The battery bay of a small electric UAV opens upward through its sloping nose deck. This cover closes the bay and carries the latch plate.

Datum: middle of the cover's front edge, on the deck's surface; y aft, z square to the deck.

- Opening: x ±26.1, y −0.6 to 79.6. Ledges along both sides reach in to x ±23.6 and support the cover at z −6.
- The outside continues the fuselage's arched surface.
- A latch plate, 49 × 29 × 1.5 mm, is bonded on from y 0 to 29, with its top at z 0.6.
- The latch's boss and stops hang through the cover within x −12 to 10, y 5 to 27.
- A film hinge, 24 mm wide and 0.05 mm thick, lies over the last 10 mm, with its top at z −0.4. It opens 170° and must flex freely near the joint.
- Hand loads only, outdoors. Every gram counts.
- 100 a year.

The cover carries almost nothing and must be light, so it is routed from 150 g/l foam in one set-up. Even uncut, 51 × 79 × 7 mm weighs only 4.2 g.

Its 51 mm width leaves 0.6 mm of gap each side and rests 1.9 mm on each ledge. The underside is flat at z −6, and the top is cut to the fuselage's own curve, which rises to z 1.0 at the rear, so the deck runs through.

At the front, a seat at z −0.9 takes the 1.5 mm plate and leaves up to 5.1 mm of foam beneath it. A 26 mm wide opening, from the front edge to y 28, lets the latch's boss and stops through with about 1 mm to spare.

At the rear, a shallow seat sinks the film up to 1.4 mm under the surface. Over the last 2.7 mm the foam is cut down further, to z −1.6, so the film isn't stuck there and can bend in a curve instead of a sharp crease.

The model, in build123d:

```python
"""Canopy."""

import functools
import math
from bisect import bisect
from itertools import accumulate
from build123d import *

SMALL_R = 1.6
FUSELAGE = [
    (0, 27, -26, 24.5, 4.5, 9, 6, 0),
    (18, 33.5, -30, 37, 4.5, 6.5, 4.5, 0),
    (44, 39, -34, 50, 4.5, 5, 2, 0),
    (72, 41.5, -36, 59, 4.5, 4.8, 1.5, 0),
    (100, 42.5, -37, 68, 4.5, 5.5, 1.5, 0),
    (132, 42.5, -38, 78.5, 4.5, 7, 1.5, 0),
    (170, 42.5, -38, 80, 4.5, 7, 1, 0),
    (220, 39.5, -36, 72, 4.5, 8, 0.5, 1),
    (250, 35.5, -33, 64, 4.2, 9, 0, 9),
    (275, 30.5, -29, 58, 4, 9, 0, 15),
    (300, 26, -25, 56, 3.7, 7.5, 0.5, 7),
    (330, 22, -20, 53.5, 3.5, 5.5, 1, 2),
    (395, 17, -11, 49, 3, 4.2, 1, 0),
    (475, 13.5, -1.5, 43, 3, 4, 0.5, 0),
    (535, 11, 4.5, 39, 3, 4, 0.5, 0),
    (600, 9, 9, 35.5, 3, 4, 0.5, 0),
    (650, 7.5, 12, 35, 3, 4, 0.5, 0),
]
DECK = Pos(0, 44, 50) * Rot(18, 0, 0)
COVER_WIDE, COVER_LONG, COVER_GAP = 51, 79, 0.6
COVER_THICK = 6
HATCH_LONG = 29
HATCH_THICK = 1.5
HATCH_TOP = 0.6
TAPE, TAPE_TOP, TAPE_LAND = (24, 20, 0.05), -0.4, 6  # a film hinge, free over its land
LATCH = DECK * Pos(0, 15, HATCH_TOP)
LATCH_ROOM = 26


def between(rows, at):
    """The row at that place, on curves that pass through the given rows and never overshoot them."""
    k = min(max(bisect([row[0] for row in rows], at) - 1, 0), len(rows) - 2)

    def slope(i, j):
        p, q = ((rows[n + 1][j] - rows[n][j]) / (rows[n + 1][0] - rows[n][0]) for n in (max(i - 1, 0), min(i, len(rows) - 2)))
        return 2 * p * q / (p + q) if p * q > 0 else 0

    step = rows[k + 1][0] - rows[k][0]
    t = (at - rows[k][0]) / step
    return [(1 - t) ** 2 * ((1 + 2 * t) * a + t * step * slope(k, j)) + t * t * ((3 - 2 * t) * b + (t - 1) * step * slope(k + 1, j))
            for j, (a, b) in enumerate(zip(rows[k], rows[k + 1]))]


def outline(*corners):
    """A face through corners (x, y) or (x, y, radius)."""
    with BuildSketch() as sketch:
        Polygon(*[c[:2] for c in corners], align=None)
        for x, y, radius in (c for c in corners if len(c) > 2):
            fillet(sketch.vertices().sort_by_distance((x, y, 0))[0], radius)
    face = sketch.face()
    return face if face.normal_at().Z > 0 else -face


def fuselage_section(y, half, low, high, below, above, arch=0, flare=0):
    """The outline at y, through evenly spaced points. It starts in the middle of the right side."""
    fine = []
    for k in range(401):
        turn = math.pi * (k / 400 - 0.5)
        power = 2 / (above if turn > 0 else below)
        out, up = math.cos(turn) ** power if 0 < k < 400 else 0, math.copysign(abs(math.sin(turn)) ** power, turn)
        fine.append(Vector((half + flare * max(up, 0) ** 4) * out, y, (low + high) / 2 + (high - low) / 2 * up - arch * out**2 * max(up, 0)))
    run = [0, *accumulate((b - a).length for a, b in zip(fine, fine[1:]))]
    spots = [(bisect(run, s := run[-1] * k / 28) - 1, s) for k in range(1, 28)]
    left = [fine[0], *(fine[i] + (fine[i + 1] - fine[i]) * ((s - run[i]) / (run[i + 1] - run[i])) for i, s in spots), fine[-1]]
    right = [Vector(-p.X, p.Y, p.Z) for p in left]
    return Wire([Edge.make_spline([*right[14:0:-1], *left, *right[-2:14:-1]], periodic=True, parameters=list(range(57)))])


def stations(start, end, step):
    count = round((end - start) / step)
    return [start + (end - start) * k / count for k in range(count + 1)]


@functools.cache
def fuselage_body(start, end, inset=0):
    sections = []
    for y in stations(start, end, 11):
        row, ahead = between(FUSELAGE, y), between(FUSELAGE, y + 1)
        sections.append(fuselage_section(y, *(row[i] + way * inset * math.hypot(1, ahead[i] - row[i]) for i, way in ((1, -1), (2, 1), (3, -1))), *row[4:]))
    return Solid.make_loft(sections)


def oblong(y0, y1, z0, z1, *radius):
    return [(y0, z0, *radius), (y1, z0, *radius), (y1, z1, *radius), (y0, z1, *radius)]


def canopy_top():
    return fuselage_body(33, 132)


def canopy_outline():
    return oblong(-COVER_WIDE / 2, COVER_WIDE / 2, 0, COVER_LONG, 1.5)


def canopy_pockets():
    """Plan and floor of the seats for the hatch and the hinge tape, and of the room for the latch"""
    tape, latch = TAPE[0] / 2 + 0.6, (DECK.inverse() * LATCH).position.Y
    return {"seat for the hatch": (oblong(-COVER_WIDE / 2 - 4, COVER_WIDE / 2 + 4, -4, HATCH_LONG + COVER_GAP / 2, SMALL_R), HATCH_TOP - HATCH_THICK),
            "room for the latch": (oblong(-LATCH_ROOM / 2, LATCH_ROOM / 2, -4, latch + LATCH_ROOM / 2, 2), -COVER_THICK - 0.3),
            "seat for the hinge tape": (oblong(-tape, tape, COVER_LONG - TAPE[1] / 2, COVER_LONG + 4, SMALL_R), TAPE_TOP - TAPE[2]),
            "land under the hinge tape": (oblong(-tape, tape, COVER_LONG + (COVER_GAP - TAPE_LAND) / 2, COVER_LONG + 4, SMALL_R), TAPE_TOP - 1.2)}


with BuildPart() as canopy:
    extrude(Plane.XY.offset(-COVER_THICK) * outline(*canopy_outline()), amount=COVER_THICK + 3)
    for corners, floor in canopy_pockets().values():
        extrude(Plane.XY.offset(floor) * outline(*corners), amount=12, mode=Mode.SUBTRACT)
    add(DECK.inverse() * canopy_top(), mode=Mode.INTERSECT)

result = canopy.part
```
